A 40 mm square servo motor of 0.8 kg drives a robot's wrist through a belt, and needs a carrier that slides to tension it. From the motor's axis and the carrier's underside, with +x away from the belt's other wheel: the motor stands on top, shaft down, with a 30 mm pilot and four M4 screws on a 46 mm circle at 45°; the casting below has M5 threads at (±15, ±45); a bearing support hangs underneath on two M4 screws at (-26.5, ±6.5) and must be free to centre itself by 0.5 mm; and an M4 draw screw pulls toward +x, 20 mm up, from a bracket at x = 39. The belt pulls with 176 N, 19.5 mm below, the travel needed is 2 mm each way, and the robots number 1,500 a year.

The carrier is a flat plate with one upright tab for the draw screw, so it is laser-cut from 5 mm steel, bent once and zinc plated. Steel of that thickness takes the M4 threads directly, seven turns deep, and no nuts are needed underneath near the belt.

The plate is 108 mm wide and runs from 34 mm in front of the axis to the tab's face at 34 behind it, 5 mm short of the bracket, so there is room to pull. The tab is 16 wide and 28 high, with its thread 20 mm up.

Four slots, 5.5 wide and 4 mm longer than that, give the 2 mm each way. The belt pulls 19.5 mm below the underside and the draw screw holds against it 20 mm above, so together they tip the plate with 176 x 0.0395 = 7.0 N m. Over screws 30 mm apart that is 232 N a pair, little for M5. The bearing support's holes are 5 mm for M4 screws, which gives the 0.5 mm it needs to centre.

The model, in FreeCAD:

```python
"""J4 motor plate."""

import math
import FreeCAD as App
import Part
from FreeCAD import Vector

CLEAR = {3: 3.4, 4: 4.5, 5: 5.5, 6: 6.6, 8: 9}
PLATE = 5
M4 = dict(pilot=30, circle=46, screw=4)
TAKE_UP = 4  # travel in the slots that tension a belt, between the centres of their round ends
ROLL_PLATE = dict(motor=M4, front=34, tab=34, half=54, screws=(15, 45))
TAB_W = 16
TAB_H = 28
DRAW_Z = 20
HANGER_SCREWS = [(-26.5, -6.5), (-26.5, 6.5)]
HANGER_HOLE = 5

X, Y, Z = Vector(1, 0, 0), Vector(0, 1, 0), Vector(0, 0, 1)


def polar(r, angle):
    return r * math.cos(math.radians(angle)), r * math.sin(math.radians(angle))


def bolt_circle(d, count, start=0.0):
    return [polar(d / 2, start + 360 * k / count) for k in range(count)]


def drilled(points, d, deep):
    return [Part.makeCylinder(d / 2, deep, Vector(x, y, 0)) for x, y in points]


def outline(corners):
    """A face through corners (u, v) or (u, v, radius)."""
    points = [Vector(c[0], c[1], 0) for c in corners]
    starts, ends, arcs = [], [], []
    for i, corner in enumerate(corners):
        p = points[i]
        radius = corner[2] if len(corner) > 2 else 0
        if not radius:
            starts.append(p)
            ends.append(p)
            arcs.append(None)
            continue
        back = (points[i - 1] - p).normalize()
        ahead = (points[(i + 1) % len(points)] - p).normalize()
        half = back.getAngle(ahead) / 2
        reach = radius / math.tan(half)
        middle = p + (back + ahead).normalize() * (radius / math.sin(half) - radius)
        starts.append(p + back * reach)
        ends.append(p + ahead * reach)
        arcs.append(Part.Arc(starts[-1], middle, ends[-1]).toShape())
    edges = []
    for i, arc in enumerate(arcs):
        if arc:
            edges.append(arc)
        edges.append(Part.LineSegment(ends[i], starts[(i + 1) % len(starts)]).toShape())
    return Part.Face(Part.Wire(edges))


def oblong(u0, u1, v0, v1, radius=0.0):
    return [(u0, v0, radius), (u1, v0, radius), (u1, v1, radius), (u0, v1, radius)]


def slot(x, y, travel, d, deep):
    """A slot along x, with its middle at (x, y)."""
    a, r = travel / 2, d / 2
    wire = Part.Wire([
        Part.LineSegment(Vector(x - a, y - r, 0), Vector(x + a, y - r, 0)).toShape(),
        Part.Arc(Vector(x + a, y - r, 0), Vector(x + a + r, y, 0), Vector(x + a, y + r, 0)).toShape(),
        Part.LineSegment(Vector(x + a, y + r, 0), Vector(x - a, y + r, 0)).toShape(),
        Part.Arc(Vector(x - a, y + r, 0), Vector(x - a - r, y, 0), Vector(x - a, y - r, 0)).toShape(),
    ])
    return Part.Face(wire).extrude(Z * deep)


def plate_screws(plate):
    dx, dy = plate["screws"]
    return [(x, y) for x in (-dx, dx) for y in (-dy, dy)]


def angle_strip(t, wide, foot, high):
    """A strip with one bend: its foot lies on z = 0 and runs along +x from its outer corner, which is at the origin."""
    corners = [(foot, 0), (foot, t), (t, t, t), (t, high), (0, high), (0, 0, 2 * t)]
    profile = outline(corners).rotated(Vector(), X, 90).translated(Y * (wide / 2))
    return profile.extrude(Y * -wide)


plate = ROLL_PLATE
motor = plate["motor"]

# The flat of the motor's plate, up to its tab's bend
flat = outline(oblong(-plate["front"], plate["tab"] - 2 * PLATE - 0.5, -plate["half"], plate["half"], 3))
part = flat.extrude(Z * PLATE)

tab = angle_strip(PLATE, TAB_W, 2 * PLATE + 1, TAB_H)
tab = tab.rotated(Vector(), Z, 180).translated(X * plate["tab"])
part = part.fuse(tab).removeSplitter()

holes = [Part.makeCylinder(motor["pilot"] / 2 + 0.15, PLATE)]
holes += [slot(x, y, TAKE_UP, CLEAR[5], PLATE) for x, y in plate_screws(plate)]
holes += drilled(HANGER_SCREWS, HANGER_HOLE, PLATE)
holes += drilled(bolt_circle(motor["circle"], 4, 45), motor["screw"], PLATE)
holes.append(Part.makeCylinder(4 / 2, PLATE, Vector(plate["tab"] - PLATE, 0, DRAW_Z), X))

result = part.cut(holes).removeSplitter()
Part.show(result)
```
